This is the fixed magnet of a motor's holding brake, 4,000 a year: a 24 V coil in it must pull a 115 mm armature across a 0.2 mm gap against six springs, at up to 130 °C, and it passes 30 Nm to the rear shield. From its rear seat and axis, the shield offers a 63.93 mm pilot 3.5 mm high, three M5 screws that enter 8 mm at 52.5 mm radius at 30°, 150° and 270°, and a 3.1 mm hole at 330° for a 3 mm dowel that is pressed 6 mm into the body; on the armature side three M5 screws enter 8.3 mm at the same radius at 90°, 210° and 330°. The coil is a ring of 70.2 to 93.8 mm diameter, 19 mm long, with its leads to the rear; the springs are 10 mm across, 25.3 mm free, 53 N/mm each and must give 1,370 N together; the 30 mm shaft turns in its middle, and leads outside limit the body to 120 mm.

The body is the magnetic path, so it is mild steel, turned from a slug. Groove and pockets are milled, the pole face is ground, and zinc keeps rust off.

A groove from 70 to 94 mm, 20 mm deep, takes the coil and leaves an inner and an outer pole. The 115 mm outside matches the armature. The 42 mm bore leaves 6 mm all round the turning shaft.

1,370 N from six springs is 4.3 mm of travel each, so they sit 21 mm long. With the 0.2 mm gap, the pockets are 20.8 mm deep. On a 28 mm radius they lie midway in the inner pole, with 1.75 mm of steel on either side.

At 30 mm long, the body keeps 10 mm of iron behind the coil. The recess for the pilot, 64 mm across and 4 mm deep, cuts into that path, so a shorter body would choke the flux there. The front threads, 11.5 mm long, lie in the outer pole.

The model, in CadQuery:

```python
"""Brake body. Z = 0 is the pole face; Z points to the rear, so the rear seat lies at Z = 30."""

from math import cos, radians, sin, tan
import cadquery as cq

LEAD_IN = 0.5
PITCH = {3: 0.5, 4: 0.7, 5: 0.8, 10: 1.5}  # ISO 261 coarse threads
DOWEL_D = 3
DOWEL_L = 10
DOWEL_OUT = 4
SHIELD_HUB_D = 64
POST_START = 30
DOWEL_POST_ANGLE = 330  # where the dowel to the shield stands
BRAKE_D, BRAKE_BORE, BRAKE_L, BRAKE_RECESS = 115, 42, 30, 4
BRAKE_SCREW_R, BRAKE_THREAD_L, SPACER_START = 52.5, 11.5, 90
COIL_GROOVE, COIL_DEPTH, BRAKE_LEAD_D = (35, 47), 20, 5  # radii
SPRINGS, SPRING_CIRCLE_R, SPRING_POCKET_D = 6, 28, 10.5
SPRING_FITTED = 21
AIR_GAP = 0.2


def polar(r, angle):
    return r * cos(radians(angle)), r * sin(radians(angle))


def revolved(corners):
    """A solid of revolution about Z, from the corners (r, z) of half its section."""
    return cq.Workplane("XZ").polyline(corners).close().revolve(360, (0, 0), (0, 1))


def lean(height, angle):
    return height * tan(radians(angle))


def drill_depth(d, thread_length):
    return thread_length + 2 * PITCH[d]


def drilled(d, depth):
    """A blind hole from z = 0 downward, with the point of a 140 degree drill."""
    return revolved([(0, 0), (d / 2, 0), (d / 2, -depth), (0, -depth - lean(d / 2, 20))])


def tapped(d, length):
    """A blind tapped hole from z = 0 downward."""
    thread = cq.Workplane("XY").circle(d / 2).extrude(-length)
    return drilled(d - PITCH[d], drill_depth(d, length)).union(thread)


def brake_posts():
    return [polar(BRAKE_SCREW_R, POST_START + 120 * k) for k in range(3)]


def brake_dowel():
    return polar(BRAKE_SCREW_R, DOWEL_POST_ANGLE)


def brake_spacers():
    return [polar(BRAKE_SCREW_R, SPACER_START + 120 * k) for k in range(3)]


def brake_springs():
    return [polar(SPRING_CIRCLE_R, 360 / SPRINGS * k) for k in range(SPRINGS)]


outside, bore, pilot, floor = BRAKE_D / 2, BRAKE_BORE / 2, SHIELD_HUB_D / 2, BRAKE_L - BRAKE_RECESS
body = revolved([(bore + LEAD_IN, 0), (outside - LEAD_IN, 0), (outside, LEAD_IN), (outside, BRAKE_L - 2 * LEAD_IN), (outside - 2 * LEAD_IN, BRAKE_L),
                 (pilot + LEAD_IN, BRAKE_L), (pilot, BRAKE_L - LEAD_IN), (pilot, floor), (bore, floor), (bore, LEAD_IN)])

coil_groove = cq.Workplane("XY").circle(COIL_GROOVE[1]).circle(COIL_GROOVE[0]).extrude(COIL_DEPTH)
spring_pockets = cq.Workplane("XY").pushPoints(brake_springs()).circle(SPRING_POCKET_D / 2).extrude(SPRING_FITTED - AIR_GAP)
lead_hole = cq.Workplane("XY").center(0, sum(COIL_GROOVE) / 2).circle(BRAKE_LEAD_D / 2).extrude(BRAKE_L)
body = body.cut(coil_groove).cut(spring_pockets).cut(lead_hole)

screw_hole = tapped(5, BRAKE_THREAD_L)
for x, y in brake_spacers():
    body = body.cut(screw_hole.rotate((0, 0, 0), (1, 0, 0), 180).translate((x, y, 0)))
for x, y in brake_posts():
    body = body.cut(screw_hole.translate((x, y, BRAKE_L)))
body = body.cut(drilled(DOWEL_D, DOWEL_L - DOWEL_OUT + 1).translate((*brake_dowel(), BRAKE_L)))

result = body
```
